Two forward-looking cameras on a robot's cheeks measure distance together, so the angle between them must not change when a pod is knocked. This part ties the two sides together inside the nose. One per robot, 150 a year.

From its middle:
- Each end meets a flat 3 mm aluminium plate that carries a pod. The plate's inner face crosses the bar's axis at 212.5 mm and faces 0.871 outward, 0.427 forward and 0.242 up.
- Two 16 mm round aluminium legs hold it from below, 98 mm to each side. Their tops are 12.7 mm under the axis.
- A satellite receiver sits on top with its screws 34 mm to each side.

Load: a 100 N push on either pod. Temperature: -25 to +55 °C.

Stiffness decides this part. From a leg to the bar's end is 114 mm, and between the legs 196 mm, which bends too. A 25.4 mm square tube with 2 mm walls has a second moment of 16,400 mm⁴. If the legs only prop the bar and don't keep it from turning, 100 N across one end changes the angle between the two ends by 100 × 114 × (114 / 2 + 196 / 2) / (69,000 × 16,400) = 0.0016 rad, or 0.09°. A 25 × 6 mm flat bar would bend more than 3°.

Square tube also gives a flat top for the receiver and a flat underside for the legs. It is 6061, to weld to legs and plates.

Both ends are sawn at a compound angle, 26° in plan and 15.5° seen from the front, so each plate lies flat on its end and the weld fills no gap. Two 3.3 mm pilots take the receiver's tapping screws. A 5 mm hole underneath lets the closed tube breathe.

The model, in OpenSCAD:

```openscad
// Stereo bar.

$fn = 96;
eps = 0.01;

THICK = 3.04;
TUBE = 25.4;
TUBE_R = 2.5;
WALL = 2;
HALF = TUBE / 2;
VENT_D = 5;
SKIN = 3;
SEAM = 0.08;

// The roof of the front wheel arch is one sloping plane.
function arch(x, y) = [x, y, 465 + 0.225 * x + 0.085 * y];

e1 = [232, 2, 712];      // under hood and deck
k0 = [198, -120.5, 618]; // the chevron's end
a0 = arch(260, -50);     // lip of the wheel arch

// The outward normal of a flat facet of the lower body.
function facet(a, b, c) = cross(b - a, c - a) / norm(cross(b - a, c - a));

TEMPLE = facet(k0, a0, e1);
PILOT = 3.3;
HOLE_DEPTH = 4;

STEREO_AT = [0, -80, 612];
STEREO_HALF = ((k0 - STEREO_AT) * TEMPLE - SKIN - SEAM - THICK) / TEMPLE.x;

GNSS_WIDE = 56; // looks up through the hood
FOOT_X = GNSS_WIDE / 2 + 6;

module rounded_square(size, r) {
    offset(r = r) square(size - 2 * r, center = true);
}

module tube(length) {
    rotate([90, 0, 90])
        linear_extrude(length, center = true)
            difference() {
                rounded_square(TUBE, TUBE_R);
                rounded_square(TUBE - 2 * WALL, TUBE_R - WALL);
            }
}

// Everything beyond the slanting left end.
module end_cut() {
    translate([STEREO_HALF, 0, 0])
        rotate([0, acos(TEMPLE.z), atan2(TEMPLE.y, TEMPLE.x)])
            translate([-2 * TUBE, -2 * TUBE, 0])
                cube(4 * TUBE);
}

module stereo_bar_holes() {
    for (x = [FOOT_X, -FOOT_X])
        translate([x, 0, HALF - HOLE_DEPTH])
            cylinder(d = PILOT, h = HOLE_DEPTH + eps);
    translate([0, 0, -HALF - eps])
        cylinder(d = VENT_D, h = HOLE_DEPTH + eps);
}

difference() {
    tube(2 * (STEREO_HALF + TUBE));
    for (side = [0, 1])
        mirror([side, 0, 0]) end_cut();
    stereo_bar_holes();
}
```
